The stator core of a small servo motor is stacked from identical laminations to a length of 60 mm. It carries twelve coils, each wound round its own tooth, and guides the field of an eight-pole rotor turning at 3,000 rpm.

Requirements, from the motor axis:
- Rotor outside diameter 44.72 mm.
- Aluminium housing with a bore of 74 JS7. The core is shrunk in and must still grip after an 80 K rise. It rests on a shoulder whose bore is 73 mm.
- An M3 set screw enters radially over the middle of one tooth. Its tip reaches 35 mm from the axis, and it must also time the core.
- Each coil has 46 turns of 0.63 mm wire, laid by a needle 1.7 mm wide over a 0.25 mm slot lining.
- 1,200,000 laminations a year.

Eight poles at 3,000 rpm make the field alternate at 200 Hz, so the core needs thin electrical steel. I take M400-50A, 0.5 mm thick. At 1.2 million a year a progressive die cuts slots, bore, groove and outside.

The bore is 46 mm, which leaves a 0.64 mm air gap. The teeth are 6 mm wide with parallel flanks, and the slots reach 32.6 mm from the axis along each flank. Behind the slot's middle 3.3 mm of back iron remains, for a little over half of a tooth's flux. The slot mouth is 2.4 mm, so the needle passes with room for lining.

The outside is 74.1 mm, with limits of −0.015 and +0.075 mm: a new die blanks at the low limit, and wears larger. Heating by 80 K opens the fit by (23 − 12) × 10⁻⁶ × 74 × 80 = 0.065 mm, less than the 0.1 mm of nominal interference. The smallest sheet in the largest bore, 74.085 in 74.015 mm, still has 0.07 mm, so the core grips there too, but with only 0.005 mm to spare: the low limit must be held. A groove 3.2 mm wide and 2 mm below the housing bore takes the set screw. It lies behind a tooth, where the iron is deepest, and also lines up the sheets for stacking.

CAD program (CadQuery, mm):

```python
"""Stator lamination."""

from math import cos, radians, sin, tan
import cadquery as cq

BORE = 74
SHEET_T = 0.5
SLOTS, STATOR_BORE, SHRINK = 12, 46, 0.1
TOOTH_W = 6
TOOTH_FROM = 24
TOOTH_TO = 32.6
SLOT_MOUTH = 2.4
SLOT_R = 0.5
LOCK_W = 3.2
LOCK_DEPTH = 2


def turned(corners, angle):
    c, s = cos(radians(angle)), sin(radians(angle))
    return [(x * c - y * s, x * s + y * c) for x, y in corners]


def lean(depth, angle):
    return depth * tan(radians(angle))


def slot_corners():
    """The half of a slot beside the tooth that lies along X: tooth tip, flank and floor."""
    return [
        (TOOTH_FROM, lean(TOOTH_FROM, 180 / SLOTS) - SLOT_MOUTH / 2 / cos(radians(180 / SLOTS))),
        (TOOTH_FROM, TOOTH_W / 2),
        (TOOTH_TO, TOOTH_W / 2),
        (TOOTH_TO, lean(TOOTH_TO, 180 / SLOTS)),
    ]


def slot_outline():
    """A whole slot, centred on X, with its mouth running into the bore."""
    tip, root, floor, ridge = turned(slot_corners(), -180 / SLOTS)
    side = [(STATOR_BORE / 2 - 1.5, tip[1]), tip, root, floor]
    return side + [ridge] + [(x, -y) for x, y in side[::-1]]


def stator_sheet(outside, bore):
    # Along X the corners come as mouth, root, tip, floor, ridge
    slot = (
        cq.Workplane("XY")
        .polyline(slot_outline())
        .close()
        .extrude(SHEET_T)
        .edges("|Z")
        .edges(">>X[2]")
        .fillet(0.25)
        .edges("|Z")
        .edges(">>X[1] or >>X[-2] or >>X[-1]")
        .fillet(SLOT_R)
    )
    return (
        cq.Workplane("XY")
        .circle(outside / 2)
        .circle(bore / 2)
        .extrude(SHEET_T)
        .polarArray(0, 180 / SLOTS, 360, SLOTS)
        .eachpoint(lambda loc: slot.val().moved(loc), combine="cut")
    )


def lock_groove():
    """The groove behind the top tooth, which lines the sheets up and takes the set screw."""
    floor, out = BORE / 2 - LOCK_DEPTH, BORE / 2 + 0.5
    return (
        cq.Workplane("XY")
        .center(0, (floor + out) / 2)
        .rect(LOCK_W, out - floor)
        .extrude(SHEET_T)
        .edges("|Z")
        .edges("<Y")
        .fillet(0.3)
    )


lamination = stator_sheet(BORE + SHRINK, STATOR_BORE).cut(lock_groove())

result = lamination
```
